- Sheet for the rotor core of a ten-pole servo motor; the core is two packs, each 31 mm long.
- Shaft: 28.05 mm, with an axial groove 5 wide and 1.1 deep, straight along both packs.
- Magnets: ten on each pack, 15 wide and 3.5 thick in the middle, with flat undersides, glued on; 60 mm across over the finished ring.
- The magnets of the second pack must stand 3 degrees round from those of the first. One sheet shape has to serve both.
- Torque 21.5 N m at peak, reversing; low inertia is wanted.
- Yearly need: 496,000.

One shape for two packs 3 degrees apart is solved by turning a pack over. The bore has a tongue 4.9 mm wide that fits the shaft's groove, and the ten flats are set 1.5 degrees off it. Flipped, the same sheet puts them 1.5 degrees to the other side.

The flats lie 26.5 mm from the axis, which with 3.5 mm magnets gives 60 mm. Ridges 0.6 mm high between them place each magnet with 0.1 mm of play a side while the glue sets.

The sheets are stamped from 0.5 mm electrical steel with bonding varnish and baked into packs. If the press fit gave nothing, the tongues would carry 21.5 / 0.014 = 1,536 N on about 50 mm², some 31 MPa.

Ten 6 mm holes at 19.5 mm radius take about 135 g out of the two packs and lower the inertia.

The model, in CadQuery:

```python
"""Rotor lamination."""

from math import cos, radians, sin
import cadquery as cq

SHEET_T = 0.5
POLES = 10
ROTOR_D = 60
ROTOR_BORE = 28
SKEW = 3
MAGNET_W = 15
MAGNET_T = 3.5
MAGNET_Y = ROTOR_D / 2 - MAGNET_T
RIDGE_H, MAGNET_PLAY, VENT_D, VENT_R = 0.6, 0.1, 6, 19.5
TONGUE_W, TONGUE_H = 4.9, 1  # in each sheet's bore, half the skew off a pole; the second pack is turned over


def polar(r, angle):
    return r * cos(radians(angle)), r * sin(radians(angle))


def circle_of(r, count, start=0):
    return [polar(r, start + 360 * k / count) for k in range(count)]


def turned(point, angle):
    x, y = point
    return x * cos(radians(angle)) - y * sin(radians(angle)), x * sin(radians(angle)) + y * cos(radians(angle))


def rotor_corners():
    """Ten flats for the magnets, with a ridge between each two."""
    edge = MAGNET_W / 2 + MAGNET_PLAY
    flat = [(edge, MAGNET_Y + RIDGE_H), (edge, MAGNET_Y), (-edge, MAGNET_Y), (-edge, MAGNET_Y + RIDGE_H)]
    return [turned(p, 360 * k / POLES - SKEW / 2) for k in range(POLES) for p in flat]


VENTS = circle_of(VENT_R, POLES, 90 - SKEW / 2)

tongue = cq.Workplane("XY").center(0, ROTOR_BORE / 2).rect(TONGUE_W, 2 * TONGUE_H).extrude(SHEET_T)

lamination = (
    cq.Workplane("XY")
    .polyline(rotor_corners())
    .close()
    .pushPoints([(0, 0)])
    .circle(ROTOR_BORE / 2)
    .pushPoints(VENTS)
    .circle(VENT_D / 2)
    .extrude(SHEET_T)
    .union(tongue)
)

result = lamination
```
